The base carries a turning robot arm and ties it to the floor. Datum: floor plane and vertical turning axis, x forward.

- Floor: eight M24 bolts on an 800 mm circle, 7.5° either side of each diagonal. Sleeves of 45 mm stand 17 high at 127.5° and 232.5°.
- Above: a reducer's output face at z = 228, with a 200 mm pilot 4 high, a 12 mm pin at radius 118 on +x, and sixteen M16 threads on a 280 mm circle, from 11.25°. Oil in its centre must drain. Its case turns with the arm, 380 mm across from z = 230 and 452 mm from z = 240.
- A cable tube, 100 mm outside, stands on the axis from z = 196. Cables reach it from behind.
- A connection box bolts on at x = −382, with M8 screws at y = ±190, z = 75 and 160. Its earth lead ends on the base, under an M6 screw.
- A 40 mm pin turns with the arm at radius 274 and reaches down to z = 216. Stop it 170 to 172° either way from +x, against 29 kN. On −x, a 6 mm notch in the base takes the gauge blade that sets the arm's zero.
- Loads: 20,000 N m tilting, 7,850 N m turning.
- 800 a year.

The tilting moment sets the form: a wide drum with four feet on the diagonals, each between two gussets. The worst floor bolt sees 20,000 × 0.4 / (4 × 0.4²) = 12.5 kN, light work for an M24.

Ductile iron, sand cast, gives the drum, feet and gussets in one piece. One large core leaves walls of about 12 mm round the drum, and at the rear 24 mm behind and about 40 mm at the sides, where the box's screws go in. It is open below, with ribs inside. The soles, the reducer's joint face, the seats and the stop flanks are machined.

The reducer bolts to a collar 42 mm thick under the screw heads, and the screws go in from beneath. A small sump under the pilot leads to a side drain. The tube has a seat 27 mm long. A tunnel, 300 wide and 150 high, lets the cables in from behind.

The stop is a cast lug behind the collar, milled to 45 mm wide. With the pin it gives asin((20 + 22.5) / 274) = 8.9°, so the arm stops at 171°. A rib beneath carries the blow to the side walls.

The model, in build123d:

```python
"""Base."""

import math
from collections import namedtuple
from functools import cache
from build123d import *

SHOULDER_X, SHOULDER_Z = 320, 680
LOWER_ARM = 975
ELBOW_OFFSET = 200
FOREARM = 887
STOCK = 3  # left on a cast face that is machined
LEAD_IN = 0.8
PITCH = {3: 0.5, 4: 0.7, 5: 0.8, 6: 1, 8: 1.25, 10: 1.5, 12: 1.75, 16: 2, 24: 3}
FINE_PITCH = {12: 1.5}
CLEAR = {3: 3.4, 4: 4.5, 5: 5.5, 6: 6.6, 8: 9, 10: 11, 12: 13.5, 16: 17.5, 24: 30}
SINK = {4: 8, 5: 10, 6: 12, 8: 15, 10: 18, 12: 20, 16: 28}
CENTRE = ((0, 0),)
FACE_MILL = 63
WHOLE_FACE = 1100  # a facing cut that takes in all of a joint face
NOTCH = 6
NOTCH_DEEP = 3


def facing(way, x=0, y=0, z=0):
    """The plane through a point that looks along "+X", "-Y" and so on."""
    normal = [int(way[0] + "1") * (axis == way[1]) for axis in "XYZ"]
    return Plane((x, y, z), x_dir=(0, 1, 0) if way[1] == "X" else (1, 0, 0), z_dir=normal)


def behind(plane, z=0):
    """The plane at height z above this one, looking the other way."""
    return Plane(plane.origin + plane.z_dir * z, x_dir=plane.x_dir, z_dir=-plane.z_dir)


def moved(plane, x=0, y=0, z=0, turn=0):
    return Plane(plane.location * Pos(x, y, z) * Rot(0, 0, turn))


def polar(radius, degrees):
    return radius * math.cos(math.radians(degrees)), radius * math.sin(math.radians(degrees))


def circle_of(number, diameter, start=0.0):
    return tuple(polar(diameter / 2, start + 360 * k / number) for k in range(number))


def corners(x, y):
    return (x / 2, y / 2), (-x / 2, y / 2), (-x / 2, -y / 2), (x / 2, -y / 2)


def both_sides(*points):
    """The points, and back again on the other side of the x axis."""
    return (*points, *((x, -y, *rest) for x, y, *rest in reversed(points) if y))


def outline(*points):
    """A face through corners (x, y), or (x, y, radius) where they are rounded."""
    runs = []
    for k, (x, y, *radius) in enumerate(points):
        here = Vector(x, y)
        if radius:
            a, b = ((Vector(*points[i % len(points)][:2]) - here).normalized() for i in (k - 1, k + 1))
            half = math.radians(a.get_angle(b)) / 2
            leg, crown = radius[0] / math.tan(half), radius[0] / math.sin(half) - radius[0]
            runs.append((here + a * leg, here + (a + b).normalized() * crown, here + b * leg))
        else:
            runs.append((here,))
    return closed(runs)


def hull(*circles):
    """The face inside a band round circles (x, y, radius), given anticlockwise."""
    pairs = zip(circles, (*circles[1:], circles[0]))
    normals = [math.degrees(math.atan2(b[1] - a[1], b[0] - a[0]) - math.acos((a[2] - b[2]) / math.dist(a[:2], b[:2]))) for a, b in pairs]
    runs = []
    for k, (x, y, radius) in enumerate(circles):
        sweep = (normals[k] - normals[k - 1]) % 360
        runs.append([Vector(x, y) + Vector(*polar(radius, normals[k - 1] + sweep * share)) for share in (0, 0.5, 1)])
    return closed(runs)


def closed(runs):
    """A face from corners and three-point arcs, joined by straight lines."""
    edges = []
    for run, following in zip(runs, (*runs[1:], runs[0])):
        edges += [Edge.make_three_point_arc(*run)] if len(run) == 3 else []
        edges.append(Edge.make_line(run[-1], following[0]))
    face = Face(Wire(edges))
    return face if face.normal_at().Z > 0 else -face


def oblong(length, width, radius=0, x=0, y=0):
    return outline(*((x + u, y + v, radius) if radius else (x + u, y + v) for u, v in corners(length, width)))


def pad(plane, sketch, height, taper=0, mode=Mode.ADD):
    """Extrudes a sketch from a plane."""
    faces = sketch if isinstance(sketch, list) else sketch.faces()
    extrude([plane * face for face in faces], height, dir=plane.z_dir, taper=taper, mode=mode)


def pocket(plane, sketch, height, taper=0):
    pad(plane, sketch, height, taper, Mode.SUBTRACT)


def spin(plane, *profile, mode=Mode.ADD):
    """Revolves corners (radius, height) about the plane's normal."""
    revolve(Plane(plane.origin, x_dir=plane.x_dir, z_dir=-plane.y_dir) * outline(*profile), Axis(plane.origin, plane.z_dir), mode=mode)


Cut = namedtuple("Cut", "kind plane spots d depth more pitch", defaults=(0, 0))


def faced(plane, d=WHOLE_FACE, inner=0, spots=CENTRE, high=12):
    return Cut("face", plane, spots, d, high, inner)


def spot_faced(plane, spots, d, high=12):
    return Cut("spot", plane, spots, d, high)


def slotted(plane, width, length, high, spots=CENTRE):
    """An end mill's track along x; the plane is its floor."""
    return Cut("slot", plane, spots, width, high, length)


def bored(plane, d, depth, cored=None, spots=CENTRE):
    """An H7 seat with a lead-in, opened from a hole of the cored size."""
    return Cut("bore", plane, spots, d, depth, d - 2 * STOCK if cored is None else cored)


def drilled(plane, spots, d, depth):
    return Cut("drill", plane, spots, d, depth)


def reamed(plane, spots, d, depth, drilled_on=1):
    return Cut("ream", plane, spots, d, depth, depth + drilled_on)


def tapped(plane, spots, d, depth, through=0, pitches=PITCH):
    return Cut("tap", plane, spots, d, depth, through or depth + 2 * pitches[d], pitches[d])


def drill_size(cut):
    return round(cut.d - {"tap": cut.pitch, "ream": 0.5 if cut.d > 13 else 0.2}.get(cut.kind, 0), 1)


def cutter(cut):
    """The room that one hole or seat takes."""
    if cut.kind == "flat":
        return Solid.extrude(oblong(cut.d, cut.more, FACE_MILL / 2), (0, 0, cut.depth))
    if cut.kind == "slot":
        return Solid.extrude(hull((-cut.more / 2, 0, cut.d / 2), (cut.more / 2, 0, cut.d / 2)), (0, 0, cut.depth))
    r, depth, pilot = cut.d / 2, cut.depth, drill_size(cut) / 2
    point = 0.6 * pilot if cut.d <= 25 else 0  # 118 degree drills
    if cut.kind in ("face", "spot"):
        profile = (0, 0), (r, 0), (r, depth), (0, depth)
    elif cut.kind == "bore":
        profile = (0, -depth), (r, -depth), (r, -LEAD_IN), (r + LEAD_IN, 0), (0, 0)
    elif cut.kind == "drill":
        profile = (0, -depth - point), (r, -depth), (r, 1), (0, 1)
    else:
        profile = (0, -cut.more - point), (pilot, -cut.more), (pilot, -depth), (r, -depth), (r, 1), (0, 1)
    return Solid.revolve(Plane.XZ * outline(*dict.fromkeys(profile)), 360, Axis.Z)


def machine(*cuts):
    if cuts:
        add([cutter(cut).moved(place) for cut in cuts for place in places(cut.plane, cut.spots)], mode=Mode.SUBTRACT, clean=False)


def places(plane, spots=CENTRE, z=0):
    return [plane.location * Pos(x, y, z) for x, y in spots]


Reducer = namedtuple("Reducer", "axis ratio rated moment od body back flange out hub plate race gears crank sun bore case_screw case_spots out_screw out_spots pilot dowel kg")
SHOULDER_BOLTS = both_sides(*(polar(145, a) for a in (9, 25, 76, 95, 114, 133, 152, 171)))
ELBOW_BOLTS = both_sides(*(polar(106, a) for a in (9, 27, 90, 106, 123, 139, 155, 172)))
TILT_BOLTS = tuple(polar(51, post + side) for post in (60, 180, 300) for side in (-22, 0, 22))
REDUCERS = {
    1: Reducer(1, 37, 3140, 20000, 452, 380, 40, 55, 67, 330, 30, 18, 16, 105, 120, 120.1, 12, circle_of(24, 424, 7.5), 16, circle_of(16, 280, 11.25), 200, (118, 12), 88),
    2: Reducer(2, 219, 7000, 15000, 416, 356, 50, 50, 110, 324, 34, 22, 20, 90, 44, 40, 12, circle_of(24, 390, 7.5), 16, SHOULDER_BOLTS, 100, (105, 12), 102),
    3: Reducer(3, 219, 3720, 7000, 296, 256, 40, 28, 95, 232, 26, 18, 20, 65, 44, 40, 10, circle_of(16, 279, 11.25), 12, ELBOW_BOLTS, 100, (75, 12), 44),
    4: Reducer(4, 33, 780, 3600, 232, 180, 32, 37, 39, 156, 20, 10, 9, 50, 60, 60.1, 10, circle_of(12, 208, 15), 10, circle_of(10, 112, 18), 80, (56, 8), 16),
    5: Reducer(5, 41, 780, 2150, 200, 160, 0, 16, 64, 140, 10, 8, 11, 38, 32, 25, 8, circle_of(12, 183, 15), 12, TILT_BOLTS, 50, (56, 8), 9.3),
    6: Reducer(6, 105, 410, 1650, 176, 132, 25, 27, 41, 116, 17, 8, 10, 32, 24, 22, 8, circle_of(12, 157, 15), 10, circle_of(8, 76, 22.5), 50, (50, 8), 6.3),
}
PILOT_HIGH, DOWEL_HIGH = 4, 7
TUBES = {1: (90, 100, 228), 4: (39, 45, 148)}  # cable tubes: bore, outside, length
RING_Z = 295
PLATE_FRONT = 187
WRIST_HALF, REDUCER_5_PROUD = 125, 1
SEAT = {
    1: facing("-Z", z=RING_Z),
    2: moved(facing("-Y", SHOULDER_X, -20, SHOULDER_Z), turn=90),
    3: moved(facing("-Y", y=-65), turn=-90),
    4: facing("+X", PLATE_FRONT, 0, ELBOW_OFFSET),
    5: facing("+Y", y=-WRIST_HALF - REDUCER_5_PROUD),
    6: facing("+X", 129),
}
OUTPUT = {
    1: SEAT[1],
    2: Plane(Pos(-SHOULDER_X, 0, -SHOULDER_Z) * SEAT[2].location),
    3: Plane(Pos(0, 0, LOWER_ARM) * SEAT[3].location),
    4: Plane(Pos(-FOREARM, 0, -ELBOW_OFFSET) * SEAT[4].location),
    5: SEAT[5],
    6: SEAT[6],
}


def output_seat(n, across, cored=0, drilled_on=1):
    """The face, pilot bore and dowel hole that take a reducer's carrier."""
    r, plane = REDUCERS[n], behind(OUTPUT[n], REDUCERS[n].out)
    return [faced(plane, across, cored), bored(plane, r.pilot, PILOT_HIGH + 1, cored), reamed(plane, ((r.dowel[0], 0),), r.dowel[1], DOWEL_HIGH + 1, drilled_on)]


OUTPUT_GRIP = {1: 42, 2: 42, 3: 45, 4: 24, 5: 53, 6: 11}


def output_bolts(n, sunk, washer=0):
    r = REDUCERS[n]
    return [
        drilled(behind(OUTPUT[n], r.out), r.out_spots, CLEAR[r.out_screw], OUTPUT_GRIP[n] + 4),
        spot_faced(OUTPUT[n].offset(r.out + OUTPUT_GRIP[n]), r.out_spots, max(SINK[r.out_screw], washer - 1) + 2, sunk),
    ]


PLUG = 12
PLUG_TAPPED = 15


def plug_threads(plane, spots, through=0, depth=PLUG_TAPPED):
    return tapped(plane, spots, PLUG, depth, through, FINE_PITCH)


BASE_R, BASE_WALL, BASE_RIM_Z, BASE_TOP_Z, COLLAR_R = 341, 12, 180, 196, 207
COLLAR_Z = RING_Z - REDUCERS[1].out
FOOT_UNDER, FOOT_TOP, FOOT_HALF, FOOT_CORNER, FOOT_TIP, GUSSET = 24, 50, 132, 392, 534, 24
FOOT_ANGLES = (45, 135, 225, 315)
FLOOR_BOLTS = tuple(polar(400, a + side) for a in FOOT_ANGLES for side in (-7.5, 7.5))
FLOOR_SEAT = facing("+Z", z=FOOT_TOP - 2)
BASE_REAR, BASE_REAR_HALF, BASE_FLAT, BASE_LEDGE = -382, 213, 292, 70
TUNNEL_HALF, TUNNEL_TOP = 150, 150
STOP_LUG_1, STOP_LUG_1_LONG, STOP_LUG_1_WIDE, STOP_LUG_1_FLANK = facing("+Z", -287, 0, 272), 78, 45, 62
BASE_FLANGE, BASE_FLANGE_HALF = 18, 223
BASE_TOP_HOLES, BASE_RIM_HOLES = both_sides((-264, 144), (-264, 164)), both_sides(polar(314, 130))
BASE_EARTH = facing("-Z", BASE_REAR + 12, -53, TUNNEL_TOP + 2)  # bare iron for the earth lead
BASE_RIBS = [a for a in range(-135, 136, 10) if abs(a) > 20]
BOX_SCREWS = ((190, 75), (190, 160), (-190, 160), (-190, 75))
TUBE_1_Z, PILOT_FLOOR = COLLAR_Z - 32, facing("+Z", z=COLLAR_Z - PILOT_HIGH - 1)
OIL_DRAIN = facing("+Y", 0, COLLAR_R - 1, COLLAR_Z - 14)  # from a sump under the bore of reducer 1
BASE_CUTS = [
    faced(facing("-Z"), 190, spots=tuple(polar(400, a) for a in FOOT_ANGLES)),
    drilled(facing("-Z"), FLOOR_BOLTS, CLEAR[24], FOOT_TOP + 2),
    bored(facing("-Z"), 45, 18, CLEAR[24], (FLOOR_BOLTS[2], FLOOR_BOLTS[5])),  # for the foundation's locating sleeves
    spot_faced(FLOOR_SEAT, FLOOR_BOLTS, 50),
    tapped(facing("+Z", z=FOOT_TOP), tuple(polar(r, a) for a in FOOT_ANGLES for r in (450, 490)), 12, 30),
    *output_seat(1, 2 * COLLAR_R + 4, TUBES[1][0]),
    bored(PILOT_FLOOR, TUBES[1][1], PILOT_FLOOR.origin.Z - TUBE_1_Z, TUBES[1][0]),
    spot_faced(PILOT_FLOOR.offset(-12), ((0, 77),), 42, 21),
    plug_threads(OIL_DRAIN, CENTRE, 110, 14),
    *output_bolts(1, 8),
    tapped(facing("-X", BASE_REAR), tuple((y, -z) for y, z in BOX_SCREWS), 8, 15),
    slotted(STOP_LUG_1.offset(-STOP_LUG_1_FLANK), 16, STOP_LUG_1_LONG + 20, STOP_LUG_1_FLANK + 1, both_sides((0, STOP_LUG_1_WIDE / 2 + 8))),
    slotted(STOP_LUG_1.offset(-NOTCH_DEEP), NOTCH, STOP_LUG_1_LONG, NOTCH_DEEP + 1),
    tapped(facing("+Z", z=BASE_TOP_Z + 2), BASE_TOP_HOLES, 8, 22),
    tapped(facing("+Z", z=BASE_RIM_Z + 3), BASE_RIM_HOLES, 8, 18),
    spot_faced(BASE_EARTH, CENTRE, 20, STOCK),
    tapped(BASE_EARTH, CENTRE, 6, 14),
]


@cache
def base_foot():
    """A pointed foot on a pad, between two gussets; it looks along +x."""
    with BuildPart() as foot:
        pad(facing("+Z", z=FOOT_UNDER), outline(*both_sides((250, -FOOT_HALF), (FOOT_CORNER + 4, -FOOT_HALF, 14), (FOOT_TIP, 0, 20))), FOOT_TOP - FOOT_UNDER, 3)
        fillet(foot.edges().group_by(Axis.Z)[-1], 4)
        pad(facing("-Z", z=FOOT_UNDER), oblong(76, 176, 34, 398), FOOT_UNDER + STOCK, 8)
        for side in (1, -1):
            y = side * (FOOT_HALF - 7 - GUSSET / 2)
            loft([facing("+Z", z=z) * oblong(front - 250, thick, 7, (front + 250) / 2, y) for z, front, thick in ((40, FOOT_CORNER, GUSSET), (156, 348, GUSSET - 5), (174, 326, GUSSET - 7))], ruled=True)
    return foot.part


@cache
def base_rib():
    slope = math.degrees(math.atan2(BASE_TOP_Z - BASE_RIM_Z, BASE_R - 9 - COLLAR_R))
    with BuildPart() as rib:
        pad(Plane(Pos(COLLAR_R, 0, BASE_TOP_Z - 2) * Rot(0, slope, 0)), outline(*both_sides((7, -11), (104, -16))), 8, 20)
    return rib.part


@cache
def base_skin():
    with BuildPart() as base:
        spin(facing("+Z"), (0, 12), (BASE_R - 1, 12), (BASE_R, FOOT_UNDER), (BASE_R - 9, BASE_RIM_Z, 18), (COLLAR_R, BASE_TOP_Z, 6), (COLLAR_R - 1, COLLAR_Z + STOCK), (0, COLLAR_Z + STOCK))
        pocket(facing("-Y", y=200), outline((BASE_FLAT + 4, BASE_LEDGE, 14), (400, BASE_LEDGE - 6), (400, 220), (BASE_FLAT - 4, 220)), 400)
        add([Rot(0, 0, a) * base_foot() for a in FOOT_ANGLES])
        fillet(base.edges(Select.NEW).filter_by(lambda edge: edge.length > 90), 4)
        rear = [(FOOT_UNDER, BASE_REAR_HALF + 3), (BASE_TOP_Z - 6, BASE_REAR_HALF), (BASE_TOP_Z + 2, BASE_REAR_HALF - 8)]
        loft([facing("+Z", z=z) * outline(*both_sides((BASE_REAR, -half), (-205, -half), (-180, -90))) for z, half in rear], ruled=True)
        add([Rot(0, 0, a) * base_rib() for a in BASE_RIBS if abs(a) < 130])
        pad(facing("+X", BASE_REAR), outline((-BASE_FLANGE_HALF, FOOT_UNDER), (BASE_FLANGE_HALF, FOOT_UNDER), (BASE_FLANGE_HALF, BASE_TOP_Z + 2, 10), (-BASE_FLANGE_HALF, BASE_TOP_Z + 2, 10)), BASE_FLANGE)
        pad(STOP_LUG_1.offset(-92), oblong(STOP_LUG_1_LONG, STOP_LUG_1_WIDE + 12, 10), 92, 2)
    return base.part


@cache
def base_room():
    """The hollow under the base, with five ribs and the cable tunnel"""
    inner, rear, hub_z = BASE_R - BASE_WALL, BASE_REAR_HALF - 40, COLLAR_Z - OUTPUT_GRIP[1] - STOCK
    with BuildPart() as room:
        spin(facing("+Z"), (0, -40), (inner - 2, -40), (inner, 14), (inner - 8, BASE_RIM_Z - BASE_WALL, 14), (195, BASE_TOP_Z - BASE_WALL - 4, 20), (170, hub_z, 20), (TUBES[1][0] / 2, hub_z, 10), (TUBES[1][0] / 2, COLLAR_Z + 30), (0, COLLAR_Z + 30))
        pocket(facing("-Y", y=250), outline((BASE_FLAT - BASE_WALL, BASE_LEDGE - BASE_WALL, 20), (400, BASE_LEDGE - BASE_WALL - 6), (400, 220), (BASE_FLAT - BASE_WALL - 6, 220)), 500)
        pad(facing("+X", BASE_REAR + 24), outline((-rear, -40), (rear, -40), (rear, BASE_TOP_Z - BASE_WALL, 14), (-rear, BASE_TOP_Z - BASE_WALL, 14)), 135)
        pad(facing("+X", BASE_REAR - 30), outline((-TUNNEL_HALF, -40), (TUNNEL_HALF, -40), (TUNNEL_HALF, TUNNEL_TOP, 30), (-TUNNEL_HALF, TUNNEL_TOP, 30)), 70)
        pocket(facing("+Z", STOP_LUG_1.origin.X, 0, 136), oblong(20, 2 * rear + 20), 60)  # a rib takes the stop's blow to the side walls
        for angle in FOOT_ANGLES:
            pocket(Plane(Rot(0, 0, angle) * facing("-Y", y=7).location), outline((180, 195), (180, 160), (334, 40), (334, 195)), 14)
    return room.part


with BuildPart() as base:
    add(base_skin())
    add(base_room(), mode=Mode.SUBTRACT)
    machine(*BASE_CUTS)

result = base.part
```
